- A disposable container for 50 mL of reagent, five to a carrier: 5,000 a year, plus spares.
- It drops into a metal pocket. Datum: the centre of the pocket's top edge.
- Pocket: 90 x 20 mm with round ends, measured 0.5 mm down, narrowing by 0.5° a side. In its floor, 36 mm down, is a vee seat with 30° slopes, 15.6 wide at the top and 4.5 deep. The seat's straight part is 70 long, with conical ends.
- At least 15 mm must stand above the pocket to hold, and the liquid must stay 15 mm below the rim.
- Eight tips at 9 mm pitch, centred on the pocket, or one tip in the middle, draw from above down to the last liquid.
- The carrier stops abruptly; limit the wave.
- The robot senses the level by capacitance, through the floor to the metal.
- Must bear 121 °C in an autoclave.

Cheap, clean and fit for 121 °C: that is medical polypropylene, injection moulded. An even 1 mm wall keeps the liquid close to the metal for sensing.

The floor copies the seat's 30 degree slopes down to a keel 3 mm wide, so the seat centres the trough and the last liquid gathers under the tips. The walls lean 0.75 degrees, more than the pocket's, so they don't wedge. At 89.7 x 20 mm over the rim, the plan inside is about 14 cm². So 50 mL stand about 38.5 mm high, and a height of 60 mm leaves some 21.5 mm above them. About 20 mm stands clear of the pocket.

A baffle across the middle, 40 mm high, breaks the wave. It stands between the fourth and fifth tips. A gap of 8 mm at its top, narrowing slightly towards the floor, passes a single tip and joins the two halves. A square lip marks one end.

The part in build123d (millimetres):

```python
"""Trough; z up from the middle of its keel, which sits 39.6 below the centre of the pocket's top edge; x runs along the pocket to the carrier's rear."""

from math import radians, tan
from build123d import *

SEAT_SLOPE = 30
TROUGH_LENGTH, TROUGH_WIDTH, TROUGH_HEIGHT, TROUGH_DRAFT = 89.7, 20, 60, 0.75  # 50 mL stand 38 high
LIP_THICK, LIP_CORNER = 1, 1.5
TROUGH_WALL, KEEL_WIDTH, SHOULDER_RADIUS = 1, 3, 2
BAFFLE_TOP, BAFFLE_THICK, BAFFLE_GAP, BAFFLE_DRAFT, BAFFLE_ROUND = 40, 0.6, 8, 0.5, 0.4


def trough_form(inset):
    """The trough's outside (0) or inside (its wall): drafted walls on a vee floor with a narrow keel."""
    centres, top = TROUGH_LENGTH - TROUGH_WIDTH, TROUGH_HEIGHT - LIP_THICK
    lean, slope = tan(radians(TROUGH_DRAFT)), tan(radians(SEAT_SLOPE))
    half, keel = TROUGH_WIDTH / 2 - inset, KEEL_WIDTH / 2 - inset * tan(radians(SEAT_SLOPE / 2))
    shoulder = (inset + (half - top * lean - keel) * slope) / (1 - lean * slope)
    with BuildPart() as form:
        with BuildSketch(Plane.YZ.offset(centres / 2)) as section:
            Polygon((0, inset), (keel, inset), (half - (top - shoulder) * lean, shoulder), (half, top), (half, TROUGH_HEIGHT), (0, TROUGH_HEIGHT), align=None)
            fillet(section.vertices().sort_by(Axis.Y)[2], SHOULDER_RADIUS - inset)
        extrude(section.sketch, amount=-centres / 2)
        revolve(section.sketch, Axis((centres / 2, 0, 0), (0, 0, -1)), 90)
        mirror(about=Plane.XZ)
        mirror(about=Plane.YZ)
    return form.part


with BuildPart() as trough:
    add(trough_form(0))
    # square lip at the rear of the rim
    with BuildSketch(Plane.XY.offset(TROUGH_HEIGHT)) as lip:
        with Locations((TROUGH_LENGTH / 2, 0)):
            Rectangle(TROUGH_WIDTH / 2, TROUGH_WIDTH, align=(Align.MAX, Align.CENTER))
        fillet(lip.vertices().group_by(Axis.X)[-1], LIP_CORNER)
    extrude(amount=-LIP_THICK)
    # the baffle stands between the two middle tips (pitch 9); its gap passes a single tip, and both halves drain through it
    with BuildPart(mode=Mode.SUBTRACT) as room:
        add(trough_form(TROUGH_WALL))
        with BuildSketch(Plane.XY.offset(BAFFLE_TOP)), GridLocations(0, BAFFLE_GAP + TROUGH_WIDTH, 1, 2):
            Rectangle(BAFFLE_THICK, TROUGH_WIDTH)
        extrude(amount=-BAFFLE_TOP, taper=-BAFFLE_DRAFT, mode=Mode.SUBTRACT)
        roots = [e for e in room.edges(Select.LAST) if 0.1 < abs(e.center().X) < TROUGH_WALL and abs(e.center().Y) > BAFFLE_GAP / 2 and e.center().Z < BAFFLE_TOP - 1]
        fillet(roots, BAFFLE_ROUND)

result = trough.part
```
